Design the roller that guides a foundry carriage along the side of its steel rail, and also catches it if it starts to lift.

- Rail head: 25 thick, overhanging its web by 15.
- The roller's upright axis is 55.15 from the head's side face. Three of the seven rollers on each carriage only catch, and stand 2 further off.
- Bearing: 62 outside, 23.8 wide, with its middle 3 above the head's underside. Its outer ring turns with the roller.
- Room along the axis: 25 above and 25 below the bearing's middle.
- Side load up to about 4.5 kN, when the travel and swing drives push at their peak with the arm out to the side.
- If the carriage lifts, one roller may have to hold 1.6 kN under the head. In normal running that part must not touch.
- Dust and metal splashes; 140 rollers a year.

Guiding and catching need two diameters on one body, which is a plain lathe job in C45, hard-wearing enough to run on a steel rail.

The tread is 110, so it runs with 0.15 of play beside the head. Below it a flange of 134 reaches 12 under the head and still clears the web by 3; on the rollers that only catch, it reaches 10. The flange is 16 thick and its top lies 1 below the head, so it touches only when the carriage lifts. At 40 wide, the roller keeps 5 free at each end.

The load travels round the bearing's outer ring, which would creep in a loose seat, so the seat is bored 0.03 under size for a press fit. A shoulder with a 54 bore locates the ring on one side, and a groove for a 62 × 2 circlip on the other. Tread, seat and groove are turned in one chucking, so they run true to each other.

The part in build123d (millimetres):

```python
"""Side roller. Runs on the side of the rail head; its flange hooks under the head. Its bearing is pressed in (N7)."""

from build123d import *

PRESS = 0.03
BEAM = 160
WEB_H = 35
HEAD_H = 25
RAIL_TOP = BEAM + WEB_H + HEAD_H
BEARING_D, BEARING_W, BEARING_LIP = 62, 23.8, 54
CLIP_GROOVE_D, CLIP_GROOVE_W = 65, 2.15  # for a circlip DIN 472 62 x 2
FORK_GAP = 50
EYE_W = 40
CAR_BOTTOM = 223
ROLLER_D = 110
HOOK_D = 134
HOOK_PLAY = 1
ROLLER_Z = CAR_BOTTOM - FORK_GAP / 2
HOOK_T = RAIL_TOP - HEAD_H - HOOK_PLAY - ROLLER_Z + EYE_W / 2


def half_section(*corners):
    """The section (r, z) of a round piece; a third number chamfers that corner."""
    with BuildSketch(Plane.XZ) as sketch:
        Polygon(*[c[:2] for c in corners], align=None)
        for r, z, size in [c for c in corners if len(c) > 2]:
            chamfer(sketch.vertices().sort_by_distance((r, z, 0))[0], size)
    return sketch.sketch


def bearing_seat(d, *outside):
    """The section of the roller: its outside, and a seat with a shoulder, a circlip groove and a lead-in."""
    face, seat, w = EYE_W / 2, d / 2, BEARING_W / 2
    groove = [(seat, w + CLIP_GROOVE_W), (CLIP_GROOVE_D / 2, w + CLIP_GROOVE_W), (CLIP_GROOVE_D / 2, w), (seat, w)]
    return half_section(*outside, (seat, face, 1), *groove, (seat, -w), (BEARING_LIP / 2, -w), (BEARING_LIP / 2, -face, 0.5))


hook = HOOK_T - EYE_W / 2
with BuildPart() as part:
    revolve(bearing_seat(BEARING_D - PRESS, (HOOK_D / 2, -EYE_W / 2, 1), (HOOK_D / 2, hook, 1), (ROLLER_D / 2, hook), (ROLLER_D / 2, EYE_W / 2, 2)))

result = part.part
```
